Design the propeller for the two anticlockwise rotors of a palm-sized folding quadcopter, 2,000 a year. It should give about 0.28 N for 2.1 mN m at 13,000 rpm, and must stay on at 15,300 rpm and 0.39 N. Heights count from the gearbox roof, which reaches 8.9 mm from the axis: the shaft has a collar up to 0.8 mm, then a 2 mm spigot to 4.2 mm with a 0.3 mm chamfer at its tip and two flats 0.8 mm from the axis. Learners push the propeller on and pull it off by hand, at about 30 N. When the craft is folded, a neighbour's blades lie parallel at 13.8 mm between centre lines, and other parts pass 5.4 mm above the roof. The maker can mould parts up to 90 mm long. Air is dry, at 10 to 35 °C.

Two blades fold into a narrow lane, so there are two, 75 mm across. Their 12 mm chord leaves just under 2 mm to the neighbour. Pitch falls from 20° at the axis to 14° at the tip, and the blade is about 1 mm thick in the middle. The thrust is still to be tested.

PA6 is tough enough to bend in a crash, and moulding gives the twist and camber directly.

The 4 mm square hub ends 5 mm above the roof, under the 5.4 mm limit. The blades sit between roof and limit: the trailing edge clears the roof by about 0.9 mm, and the leading edge stays about 0.5 mm under the limit.

The bore slides with 0.04 mm of play, except for a land near the spigot's tip that grips 1 mm of it and is 0.08 mm tight. So the propeller starts easily and needs its full push only at the end. That land alone resists the lift, so it is held to ±0.035 mm. Two flats in the bore take the torque.

The part in CadQuery (millimetres):

```python
"""CCW propeller."""

from math import radians, tan
import cadquery as cq

BOX_H = 13
LEAD_IN = 0.3
END_FLOAT = 0.1
SHAFT_COLLAR_H = 0.7
SHAFT_COLLAR_Z = BOX_H + END_FLOAT
SPIGOT_D, SPIGOT_Z, SHAFT_L = 2, SHAFT_COLLAR_Z + SHAFT_COLLAR_H, 17.2
FLATS = {-1: [0.6], 1: [0.8, -0.8]}
PROP_R, BLADE_Z = 37.5, 2.8
HUB_W, HUB_H, HUB_R, HUB_Z = 4, 5, 1, SPIGOT_Z - BOX_H
HUB_PLAY, HUB_GRIP, HUB_LAND = 0.04, 0.08, 1  # the bore slides, but for a short tight land: on and off with about 30 N
BLADE_EDGE = [(1.5, 1.6), (7, 3.5), (14, 5.5), (21, 6), (29, 5.8), (34, 4.6), (36.5, 2.7)]  # radius, half chord
ROOT_PITCH, TIP_PITCH = 19, 13  # twist in degrees, to which the section's own tilt adds about 1.3
BLADE_STOCK = 7  # half width of the aerofoil strip that the outline is cut from
BLADE_BACK, BLADE_FACE = (-0.2, 0.5, 0.3), (-0.9, -0.5, -0.7)  # heights at trailing side, middle, leading side


def flatted(d, flats, play=0):
    """Section of a round with flats at these y, widened all round by half the play."""
    return (
        cq.Sketch()
        .circle((d + play) / 2)
        .push([(0, flat + (d + play) / 2 * flat / abs(flat)) for flat in flats])
        .rect(2 * d, d, mode="s")
    )


def blade_slope(radius):
    root, tip = tan(radians(ROOT_PITCH)), tan(radians(TIP_PITCH))
    return root + (tip - root) * radius / PROP_R


def blade():
    """One blade along +x, its leading edge high on the +y side: a twisted, cambered strip cut to the outline."""
    across = (-BLADE_STOCK, 0, BLADE_STOCK)
    sections = []
    for radius in (0, PROP_R + 1):
        back, face = ([(y, BLADE_Z + z + y * blade_slope(radius)) for y, z in zip(across, side)] for side in (BLADE_BACK, BLADE_FACE))
        sections.append(
            cq.Workplane("YZ", origin=(radius, 0, 0))
            .moveTo(*back[0])
            .threePointArc(back[1], back[2])
            .lineTo(*face[2])
            .threePointArc(face[1], face[0])
            .close()
            .val()
        )
    strip = cq.Workplane(obj=cq.Solid.makeLoft(sections, True))
    outline = (
        cq.Workplane("XY")
        .spline([(r, -c) for r, c in BLADE_EDGE] + [(PROP_R, 0)] + BLADE_EDGE[::-1])
        .close()
        .extrude(2 * HUB_H, both=True)
    )
    return strip.intersect(outline)


hand = 1

tip = SHAFT_L - BOX_H
body = (
    cq.Workplane("XY", origin=(0, 0, HUB_Z))
    .rect(HUB_W, HUB_W)
    .extrude(HUB_H - HUB_Z)
    .edges("|Z")
    .fillet(HUB_R)
    .union(blade())
    .union(blade().rotate((0, 0, 0), (0, 0, 1), 180))
    .cut(cq.Workplane("XY").placeSketch(flatted(SPIGOT_D, FLATS[hand], -HUB_GRIP)).extrude(tip))
    .cut(cq.Workplane("XY").placeSketch(flatted(SPIGOT_D, FLATS[hand], HUB_PLAY)).extrude(tip - LEAD_IN - HUB_LAND))
    .cut(cq.Workplane("XY", origin=(0, 0, tip)).circle(SPIGOT_D / 2).extrude(HUB_H - tip))
)

result = body.edges(
    cq.selectors.BoxSelector((-SPIGOT_D / 1.5, -SPIGOT_D / 1.5, HUB_Z - 0.01), (SPIGOT_D / 1.5, SPIGOT_D / 1.5, HUB_Z + 0.01))
).chamfer(LEAD_IN)
```
